Cools a motor drive and carries its parts. Datum: the cover's lower front corner; x to the cabinet wall, y across, z up. Positions are (x, z).
- Heat: 42 W, plus up to 40 W in braking; 40 °C air.
- Power parts on y = 20.5: module 22 x 44.4 at (130, 100), two M3 39.3 apart along z; rectifier 28.6 square at (128, 44), one M4 in its middle; resistor 54 x 24 at (128, 140), two M3 46 apart along x; thermistor, M3 at (106, 110).
- Fan: 50 square, 10 thick, at (128, 67), inner face y = 8.5; four M3, 40 apart both ways; a 7 mm hole for its lead at (104.8, 97).
- Power board at y = 32: M3 at (18, 9), (103, 9), (142, 9), (103, 159), (142, 159).
- Parts that hang from it in front of the base: capacitors 30 across at (45.5, 33), (77, 33), (77, 64.5), down to y = 2; relay 12.7 x 29 at (46, 67.5), to y = 16.3; supply 25.4 x 45.7 at (83, 129.5), to y = 10.5.
- Control board at y = 18.4: M3 at (24, 90), (40, 90), (31, 159), (64, 159).
- Cover: M3 at (151.5, 9), (151.5, 160), (32, 8.5), (20.5, 159), through its far wall, whose inside runs from y = 44.1 at x = 0 to 45.6 at x = 157. The rest ends at x = 91 above z = 159 and at x = 96.3 below z = 154; there the inside of its wall on the fan's side is at y = -2.3.
- Wall at x = 161.5: M5 at y = 6.8, z = 164 and y = 36, z = -10.
- Two M4 earth screws, from the front.
- Room: y from -8, z from -20 to 172.
- 30,000 a year.

One die casting in A380 can be cooler, chassis and wall bracket at once, and the volume pays for its tool. It conducts less well than an extrusion, but an extrusion couldn't form the bosses and arms.

The base is 3 mm thick. Six fins, 18 mm high at a pitch of 8.1, taper from 3 mm at the root so that they leave the die. They are cut away round the fan, whose face stands 5.5 mm off the base and blows straight on it, partly behind the module and rectifier.

The pads are cast 0.5 mm proud and milled to y = 20.5, since the power parts need flat metal. Three ribbed arms reach forward to carry the front of both boards and the cover, without a full plate there. Bosses rise to each board's own height.

The plate at the wall is 4 mm thick, with a hole above and an open slot below, so the drive can be set on its lower screw first. A lug at the foot takes the earth screws.

CAD program (build123d, mm):

```python
"""Heat sink.

The program's x is the brief's x and its y the brief's z. Its z is 17 less the brief's y, and runs from the base's inner face to the fins' tips.
Names that end in _Y hold the brief's y.
"""

import functools
import math
from build123d import *

PITCH = {2.5: 0.45, 3: 0.5, 4: 0.7, 5: 0.8, 6: 1.0, 10: 1.0}
BOARD_T = 1.6
STOCK = 0.5  # machining stock on die castings
DRAFT, CAST_R = 1.5, 0.8
FRAME = 80
COVER_W, COVER_H, COVER_WALL, COVER_BULGE = 46.5, 172, 2.4, 4
COVER_DRAFT = 0.55
COVER_EDGE = [(91, COVER_H), (91, 159), (96.3, 154), (96.3, 0)]
SINK_Y, BASE_T, SINK_Z, SINK_FOOT, SINK_GAP = 17, 3, (0.3, 169.5), -16, 0.2
SINK_H = SINK_Y + COVER_BULGE
FENCE_T, BACK_AT, BACK_T, BACK_Y = 4.4, 157.5, 4, 48
FIN_AT, FIN_PITCH, FINS, FIN_ROOT, FIN_DRAFT = 105.6, 8.1, 6, 3, 2
FIN_WAVE, FIN_SLOPE = [(158, -0.3), (102, 5.5), (62, 0), (10, 5.5)], 3.5
EJECTOR_D, EJECTORS = 5.4, [(140.5, 114, 88, 60, 30), (147, 107, 68, 52, 26)]  # heights on the odd and the even fins
LUG, LUG_Y, EARTH_SCREWS, EARTH_Z = 6.5, 20, (2.5, 13), -10
MOUNT_D, MOUNT_HOLE, MOUNT_SLOT = 5.5, (6.8, 164), (36, -10)  # for M5
RIM_T, RIM_Y, BOSS_D = 3.3, 44.4, 6.4
ARM_W, ARMS = 11, [(13, 9), (19, 90), (15.5, 159)]  # tip and height of the three arms that carry the front of the boards and the cover
RIB_T, RIB_AT, RIB_Y, RIB_LAND = 3, 2, -2, 5  # a rib on each arm, whose crest backs the cover's wall on the fan's side
POWER_Y, CONTROL_Y = 32, 20  # the faces of the two boards that look at each other
STANDOFFS = [(24, 90), (40, 90), (31, 159), (64, 159)]
BOARD_BOSSES = [(18, 9), (103, 9), (142, 9), (103, 159), (142, 159)]  # the first also earths the power board
COVER_BOSSES, BOSS_THREAD_L = [(151.5, 9), (151.5, 160), (32, 8.5), (20.5, 159)], 8
PAD_Y = 20.5  # the milled pads under the power parts
MODULE_AT = (130, 100)
MODULE = (22, 44.4, 5.4)
MODULE_SCREWS = 39.3
BRIDGE_AT = (128, 44)
BRIDGE = (28.6, 28.6, 7.3)
BRIDGE_SCREW = 4
BRAKE_AT = (128, 140)
BRAKE = (54, 24, 7)
BRAKE_SCREWS = 46
THERMISTOR_AT = (106, 110)
MODULE_HOLES = [(MODULE_AT[0], MODULE_AT[1] + k * MODULE_SCREWS / 2) for k in (-1, 1)]
BRAKE_HOLES = [(BRAKE_AT[0] + k * BRAKE_SCREWS / 2, BRAKE_AT[1]) for k in (-1, 1)]
PADS = [(MODULE_AT, MODULE), (BRIDGE_AT, BRIDGE), (BRAKE_AT, BRAKE)]
FAN_AT, FAN, FAN_SCREWS, FAN_Y = (128, 67), (50, 10), 40, 8.5  # it is sunk in the fins and blows on the base
FAN_THREAD_L = 6
FAN_HOLES = [(FAN_AT[0] + x, FAN_AT[1] + z) for x, z in ((i * FAN_SCREWS / 2, j * FAN_SCREWS / 2) for i in (-1, 1) for j in (-1, 1))]
FAN_LEAD_AT, FAN_LEAD_D = (104.8, 97), 7


def slope(angle):
    return math.tan(math.radians(angle))


def shift_at(wave, height):
    for (z0, x0), (z1, x1) in zip(wave, wave[1:]):
        if height >= z1 or (z1, x1) == wave[-1]:
            return x0 + (x1 - x0) * (height - z0) / (z1 - z0)


def polygon(points, plane=Plane.XY, radius=0):
    with BuildSketch(plane) as sketch:
        Polygon(*points, align=None)
        if radius:
            fillet(sketch.vertices(), radius)
    return sketch.sketch


def rounded(corners, plane=Plane.XY):
    """A polygon whose corners are (x, y) or (x, y, radius)."""
    with BuildSketch(plane) as sketch:
        Polygon(*[c[:2] for c in corners], align=None)
        for radius in sorted({c[2] for c in corners if any(c[2:])}):
            fillet([v for v in sketch.vertices() if any(c[2:] == (radius,) and math.dist(c[:2], (v.X, v.Y)) < 1e-4 for c in corners)], radius)
    return sketch.sketch


def profile(points):
    """Half a section about z, as (radius, z)."""
    return rounded(points, Plane.XZ)


def rectangle(x0, x1, y0, y1, radius=0):
    return polygon([(x0, y0), (x1, y0), (x1, y1), (x0, y1)], radius=radius)


def circle(diameter, at=(0, 0)):
    with BuildSketch() as sketch:
        with Locations(at):
            Circle(diameter / 2)
    return sketch.sketch


def drafted(sketch, start, end, angle=DRAFT):
    """A flat sketch drawn from z = start to z = end, narrowing on its way."""
    face = sketch.face()
    body = Solid.extrude_taper(face if face.normal_at().Z > 0 else -face, (0, 0, abs(end - start)), angle)
    return (body if end > start else body.mirror(Plane.XY)).translate((0, 0, start))


def block(x0, x1, y0, y1, z0, z1):
    return Solid.make_box(x1 - x0, y1 - y0, z1 - z0, Plane((x0, y0, z0)))


def drill_depth(size, depth):
    return depth + 1.5 * PITCH[size] + 0.1


def tapped(size, depth, point=118):
    """A blind tapped hole from z = 0 downward, with its drilled end."""
    core, floor = (size - PITCH[size]) / 2, -drill_depth(size, depth)
    with BuildPart() as hole:
        revolve(profile([(0, 0), (size / 2, 0), (size / 2, -depth), (core, -depth), (core, floor), (0, floor - core / slope(point / 2))]), Axis.Z)
    return hole.part


def along_x(sketch, start, end, angle=1):
    """A sketch in (y, z), drawn along the drive's x and narrowing on its way."""
    return drafted(sketch, start, end, angle).moved(Location(Plane.YZ))


def far_side(x):
    return COVER_W + x * slope(COVER_DRAFT)


def sink_z(y):
    return SINK_Y - y


SINK_SEATS = [(BOARD_BOSSES, POWER_Y), (STANDOFFS, CONTROL_Y - BOARD_T), ([THERMISTOR_AT], PAD_Y),  # bosses, and the y that they are milled to
              *[([at], far_side(at[0] - BOSS_D / 2) - COVER_WALL) for at in COVER_BOSSES]]
FENCE = [(COVER_EDGE[0][0] + SINK_GAP, SINK_Z[1]), *[(x + SINK_GAP, z) for x, z in COVER_EDGE[1:-1]], (COVER_EDGE[-1][0] + SINK_GAP, SINK_Z[0])]
LUG_AT = FENCE[-1][0]


def fin_sketch(k):
    line = [(FIN_AT + k * FIN_PITCH + shift, z) for z, shift in FIN_WAVE]
    return polygon([(x - FIN_ROOT / 2, z) for x, z in line] + [(x + FIN_ROOT / 2, z) for x, z in line[::-1]])


def arm_rib(tip, z):
    """It rises from the arm's tip to the fence, and leads the cover on."""
    fence, crest = shift_at([point[::-1] for point in FENCE], z + RIB_AT), sink_z(RIB_Y)
    with BuildPart() as rib:
        add(drafted(rectangle(tip + 3, fence + 2, z + RIB_AT, z + RIB_AT + RIB_T), 0, crest))
        extrude(polygon([(tip, BASE_T + 0.5), (fence - RIB_LAND, crest), (tip, crest)], Plane.XZ), COVER_H, both=True, mode=Mode.SUBTRACT)
    return rib.part


def mounting_holes():
    """A hole at the top of the mounting plate and an open slot at its foot."""
    slot = rectangle(2 * SINK_FOOT - MOUNT_SLOT[1], MOUNT_SLOT[1] + MOUNT_D / 2, sink_z(MOUNT_SLOT[0]) - MOUNT_D / 2, sink_z(MOUNT_SLOT[0]) + MOUNT_D / 2, MOUNT_D / 2 - 0.2)
    return [along_x(sketch, BACK_AT + BACK_T + 1, BACK_AT, DRAFT) for sketch in (circle(MOUNT_D + 0.3, (MOUNT_HOLE[1], sink_z(MOUNT_HOLE[0]))), slot)]


@functools.cache
def heat_sink_casting():
    back, bottom, top = BACK_AT + BACK_T, *SINK_Z
    with BuildPart() as fins:
        for k in range(FINS):
            add(drafted(fin_sketch(k), BASE_T, SINK_H, FIN_DRAFT))
            for z in EJECTORS[k % 2]:
                add(drafted(circle(EJECTOR_D, (FIN_AT + k * FIN_PITCH + shift_at(FIN_WAVE, z), z)), BASE_T, SINK_H, FIN_DRAFT))
        crest = FIN_WAVE[0][0] - 0.1
        extrude(polygon([(crest, BASE_T), (crest - FIN_SLOPE, SINK_H), (top, SINK_H), (top, BASE_T)], Plane.YZ), 2 * back, both=True, mode=Mode.SUBTRACT)
        room = FAN[0] / 2 + 1
        add(drafted(rectangle(FAN_AT[0] - room, FAN_AT[0] + room, FAN_AT[1] - room, FAN_AT[1] + room), SINK_H, sink_z(FAN_Y) - 0.5, FIN_DRAFT), mode=Mode.SUBTRACT)
        for at in FAN_HOLES:
            add(drafted(circle(BOSS_D + 0.6, at), BASE_T, sink_z(FAN_Y), FIN_DRAFT))
    with BuildPart() as casting:
        add(drafted(polygon([*FENCE, (back + 2, bottom), (back + 2, top)]), 0, BASE_T))
        for tip, z in ARMS:
            add(drafted(rectangle(tip, LUG_AT + 3, z - ARM_W / 2, z + ARM_W / 2, 2), 0, BASE_T, 2 * DRAFT))
            add(arm_rib(tip, z))
        add(drafted(polygon(FENCE + [(x + FENCE_T, z) for x, z in FENCE[::-1]]), 0, SINK_H))
        add(fins.part)
        for end in (SINK_H, sink_z(BACK_Y)):
            add(drafted(rectangle(BACK_AT, back + 2, SINK_FOOT, top), 0, end))
        for end in (SINK_H, sink_z(LUG_Y)):
            add(drafted(rectangle(LUG_AT - 2, LUG_AT + LUG, SINK_FOOT, bottom + 2), 0, end) & block(LUG_AT, back, SINK_FOOT, top, -FRAME, FRAME))
        add(drafted(rectangle(FENCE[-1][0], back, bottom, bottom + RIM_T), 0, sink_z(RIM_Y)))
        add(drafted(rectangle(FENCE[0][0], back, top - RIM_T, top), 0, sink_z(RIM_Y)))
        for spots, y in SINK_SEATS:
            for at in spots:
                add(drafted(circle(BOSS_D + 2 * (y - SINK_Y) * slope(DRAFT), at), 0, sink_z(y + STOCK)))
        for (x, z), (w, l, _) in PADS:
            add(drafted(rectangle(x - w / 2 - 0.5, x + w / 2 + 0.5, z - l / 2 - 0.5, z + l / 2 + 0.5, 2), 0, sink_z(PAD_Y + STOCK), 2 * DRAFT))
        inner_face = max(casting.faces().filter_by(Plane.XY).filter_by_position(Axis.Z, 0, 0), key=lambda face: face.area)
        fillet([edge for wire in inner_face.inner_wires() for edge in wire.edges()], CAST_R)
        add(block(back, back + 5, SINK_FOOT - 1, top + 1, -FRAME, FRAME), mode=Mode.SUBTRACT)
        add(mounting_holes(), mode=Mode.SUBTRACT)
        add(drafted(circle(FAN_LEAD_D + 2 * BASE_T * slope(DRAFT), FAN_LEAD_AT), BASE_T, 0), mode=Mode.SUBTRACT)
    return casting.part


with BuildPart() as sink:
    add(heat_sink_casting())
    for (x, z), (w, l, _) in PADS:
        add(block(x - w / 2 - 0.5, x + w / 2 + 0.5, z - l / 2 - 0.5, z + l / 2 + 0.5, sink_z(PAD_Y + 1), sink_z(PAD_Y)), mode=Mode.SUBTRACT)
    for spots, y in SINK_SEATS:
        with Locations(*[Location((*at, sink_z(y)), (180, 0, 0)) for at in spots]):
            Cylinder(BOSS_D / 2 + 0.1, 1, align=(Align.CENTER, Align.CENTER, Align.MIN), mode=Mode.SUBTRACT)
            add(tapped(3, BOSS_THREAD_L), mode=Mode.SUBTRACT)
    with Locations(*[Location((*at, sink_z(PAD_Y)), (180, 0, 0)) for at in MODULE_HOLES + BRAKE_HOLES]):
        add(tapped(3, BOSS_THREAD_L), mode=Mode.SUBTRACT)
    with Locations(*[(*at, sink_z(FAN_Y)) for at in FAN_HOLES]):
        add(tapped(3, FAN_THREAD_L), mode=Mode.SUBTRACT)
    with Locations(Location((*BRIDGE_AT, sink_z(PAD_Y)), (180, 0, 0))):
        add(tapped(BRIDGE_SCREW, BOSS_THREAD_L), mode=Mode.SUBTRACT)
    with BuildSketch(Plane.YZ.offset(LUG_AT)):
        with Locations(*[(EARTH_Z, sink_z(y)) for y in EARTH_SCREWS]):
            Circle(4 / 2)
    extrude(amount=LUG, mode=Mode.SUBTRACT)

result = sink.part
```
